Design the removable back of an oven cabinet that is 425 mm high, with an opening 530 mm wide between its side edges. The cover lies against 20 mm high flanges at top and bottom, set 1.2 mm in from the cabinet's back, and meets eight M4 threads, 82.5 and 247.5 mm either side of the opening's centre and 200.5 mm above and below it. One fitter puts it on alone; seen from the front, a bay with mains wiring, a controller and a relay that give off heat lies from 135 mm right of centre to the opening's edge, wiring leaves 15 mm free inside, the room is dry, and 200 are made a year.

This cover has to close the back, let the control bay breathe and be easy for one person to fit. It is 1.2 mm DC01 steel, the depth of the flanges' setback, so it lies flush with the cabinet. It is laser cut, folded twice and powder-coated.

At 529 mm it has 0.5 mm of play at each side. The upright edges are folded 12 mm inward, which stiffens them where there are no flanges to lean on. These folds are 384 mm long and end 0.5 mm above the lower flange. The cover can therefore stand on that flange while the screws are started, and the 5 mm holes allow for the 0.5 mm drop.

Twelve slots, 80 x 4 mm, serve the bay in two groups, one low and one high, so warm air leaves at the top and draws cool air in below. At 4 mm they are too narrow for a finger to reach the mains wiring.

Powder keeps the cover's screws from earthing it reliably, so a loose mains wire could make it live. An M5 x 12 stud is therefore welded to its inner face before coating, 225 mm right of centre seen from the front and 40 mm below it. Its thread is masked from the powder and takes an earth wire from the cabinet. The stud is a separate part, so the program below leaves it out. The stud lies between the two groups of slots and stays within the 15 mm that the wiring leaves free.

CAD program (build123d, mm):

```python
"""Rear cover."""

from math import cos, radians, sin
from build123d import *

WIDTH, HEIGHT, SHEET = 600, 425, 1.2
LIP = 20
INLET_RETURN = 50
COVER_X, COVER_W = (LIP - INLET_RETURN) / 2, WIDTH - LIP - INLET_RETURN - 1
COVER_SCREWS, COVER_SCREW_Z = [COVER_X + 165 * k for k in (-1.5, -0.5, 0.5, 1.5)], HEIGHT / 2 - 12
COVER_FOLD = 12
PARTITION_X = 120


def lip(length, height, t, angle=90):
    """A flange bent up at a radius of t from a floor that ends at x = 0."""
    with BuildPart() as bent:
        with BuildSketch(Plane.YZ):
            Rectangle(length, t, align=(Align.CENTER, Align.MIN))
        revolve(axis=Axis((0, 0, 2 * t), (0, -1, 0)), revolution_arc=angle)
        leg = (height - 2 * t + t * cos(radians(angle))) / sin(radians(angle))
        with Locations(Pos(0, 0, 2 * t) * Rot(0, -angle, 0) * Pos(leg / 2, 0, -1.5 * t)):
            Box(leg, length, t)
    return bent.part


fold = lip(HEIGHT - 2 * LIP - 1, COVER_FOLD, SHEET)
with BuildPart() as cover:
    with BuildSketch():
        RectangleRounded(COVER_W - 4 * SHEET, HEIGHT - 4 * SHEET, 3)
        with Locations([(x - COVER_X, s * COVER_SCREW_Z) for x in COVER_SCREWS for s in (-1, 1)]):
            Circle(5 / 2, mode=Mode.SUBTRACT)
        with Locations((PARTITION_X + 65 - COVER_X, 0)), GridLocations(0, 280, 1, 2), GridLocations(0, 10, 1, 6):
            SlotOverall(80, 4, mode=Mode.SUBTRACT)  # air for the control bay
    extrude(amount=SHEET)
    with PolarLocations(COVER_W / 2 - 2 * SHEET, 2):
        add(fold)

result = cover.part
```
